This is the moving part of a hand-operated vacuum valve: turning a knob lifts it off its seat. Heights are in mm above the seat's sealing face.

- The seat is plastic, with an opening of 8. It has to open gradually, then fully at a lift of 6.
- The body's bore is 14. A side port with an 11.8 hole enters it at height 8. The passage round the stem must not be tighter than the opening of 8.
- An O-ring 11 × 2 seals stem to bore, above the side port. Screw threads stay outside the vacuum.
- The bonnet's underside, at 78, stops the lift. Its M10 × 1.5 thread reaches up to 88.
- The knob has a bore of 8, 18 deep, from 94 upward when shut. A 3 mm pin crosses it at 99.
- A hand applies 0.6 N·m, at most 3 N·m.
- Water and alcohol vapour reach it.
- Needed: 1,200 a year, two per oven.

From the seat upward the stem has a cone, a flat sealing face, a shank, a piston, a thread and a seat for the knob. The cone is 4 mm long and leaves the opening little by little. The flat face round it does the sealing.

The shank is 11 mm thick. Round it the 14 mm bore leaves 59 mm², more than the 50 mm² of the opening; a 12 mm shank would leave 41 mm². The piston, 13.9 mm, guides the stem. Its groove, 11 mm at the bottom and 2.8 mm wide, squeezes the O-ring by a quarter. The piston's top lies at 72 mm when shut, so it meets the bonnet after 6 mm, or four turns.

The thinnest section that the screw's force passes is the 7.8 mm relief under the thread. At 3 N·m the screw presses with about 1.5 kN, which makes 31 MPa there. The stem is turned from 316L, which resists the vapours, and its pin hole is drilled in a jig.

The part in OpenSCAD (millimetres):

```openscad
// Valve stem, drawn shut. z = 0 is the middle of the O-ring's groove, 58 above the seat's sealing face; the knob's end is up.

$fn = 96;

UNDERCUT_W = 3;
UNDERCUT_D = 1.1;
LEAD_IN = 0.5;
TUBE_D = 10;
TUBE_WALL = 1;
BORE = TUBE_D - 2 * TUBE_WALL;
VALVE_BORE = 14;
VALVE_NOSE_L = 20;
VALVE_SEAT = 58;
STEM_THREAD = 10;
STEM_END = 8;
STEM_D = 11;
VALVE_LIFT = 6;
PISTON_FROM = -9;
PISTON_TO = VALVE_NOSE_L - VALVE_LIFT;
SEAL_GROOVE = 2.8;  // the groove squeezes its O-ring 11 x 2 by a quarter
KNOB_AT = 36;
KNOB_PIN_AT = 5;
KNOB_BORE_L = 18;
KNOB_PIN = 3;

// A body of revolution about z, from its half section as [radius, z].
module turned(points) {
    rotate_extrude() polygon(points);
}

// The relief of an outside thread, from the shoulder to the thread, which lies on that side of it.
function undercut(radius, shoulder, side) = [
    [radius - UNDERCUT_D, shoulder],
    [radius - UNDERCUT_D, shoulder + side * UNDERCUT_W],
    [radius, shoulder + side * UNDERCUT_W]
];

shank = STEM_D / 2;
piston = VALVE_BORE / 2 - 0.05;
screw = STEM_THREAD / 2;
end = (STEM_END - 0.1) / 2;
top = KNOB_AT + KNOB_BORE_L - 3.5;

module stem() {
    difference() {
        turned([
            [0, -VALVE_SEAT - 4],
            [1.5, -VALVE_SEAT - 4],
            [BORE / 2, -VALVE_SEAT],
            [shank, -VALVE_SEAT],
            [shank, PISTON_FROM - 3],
            [piston, PISTON_FROM],
            [piston, -SEAL_GROOVE / 2],
            [shank, -SEAL_GROOVE / 2],
            [shank, SEAL_GROOVE / 2],
            [piston, SEAL_GROOVE / 2],
            [piston, PISTON_TO],
            each undercut(screw, PISTON_TO, 1),
            [screw, KNOB_AT - 1],
            [end, KNOB_AT],
            [end, top - LEAD_IN],
            [end - LEAD_IN, top],
            [0, top]
        ]);
        translate([0, 0, KNOB_AT + KNOB_PIN_AT])
            rotate([90, 0, 90])
                cylinder(d = KNOB_PIN, h = 2 * STEM_END, center = true);
    }
}

stem();
```
